Please design the bright trim line round a speaker's grille. It lies in a seat in the front whose outer edge is 293 mm high, 386 mm wide at the bottom and 345 mm at the top, with 7 mm radii in the top corners. The seat's floor is 3 mm below the surrounding face, and the grille cloth begins 4.5 mm inside the outer edge. The trim carries no load, but sleeves and rack edges brush over it. It should look like one unbroken line from the audience. 2,000 a year.

One continuous line suggests one piece of rod, and brass gives the colour right through, so a scratch doesn't show another metal. Rod of 4 mm diameter leaves 0.5 mm to the cloth. It sits 3 mm deep and stands 1 mm proud, as a rounded edge with nothing to catch a sleeve.

About 1.3 m of C260 rod is bent on one former: all four corners have the same 5 mm radius on the centre line, which fits inside the seat's 7 mm corners. The ends meet in a single butt seam, 0.4 mm wide, in the middle of the bottom edge. The gap takes up small errors in length. Glue holds the bead in its seat, and since nothing else does, that bond is its weak point.

The model, in CadQuery:

```python
"""Bead."""

from math import cos, radians, tan
import cadquery as cq

HALF = 220
TAPER = 4
COS, TAN = (f(radians(TAPER)) for f in (cos, tan))
BORDER = 27
GRILLE_V = 293
BEAD_D = 4
BEAD_R = 5
BEAD_SEAM = 0.4
GLUE = 0.05


def half(v, inset=0):
    """Half the case's width at the height v."""
    return HALF - abs(v) * TAN - inset / COS


def bead_path():
    low, high, inset = BEAD_D / 2 + GLUE, GRILLE_V - BEAD_D / 2, BORDER + BEAD_D / 2
    right = [(BEAD_SEAM / 2, low), (half(low, inset), low), (half(high, inset), high)]
    return right + [(-x, v) for x, v in right[::-1]]


path = cq.Wire.makePolygon([cq.Vector(x, v, 0) for x, v in bead_path()]).fillet(BEAD_R)

result = (
    cq.Workplane("YZ", origin=(*bead_path()[0], 0))
    .circle(BEAD_D / 2)
    .sweep(cq.Workplane(obj=path))
)
```
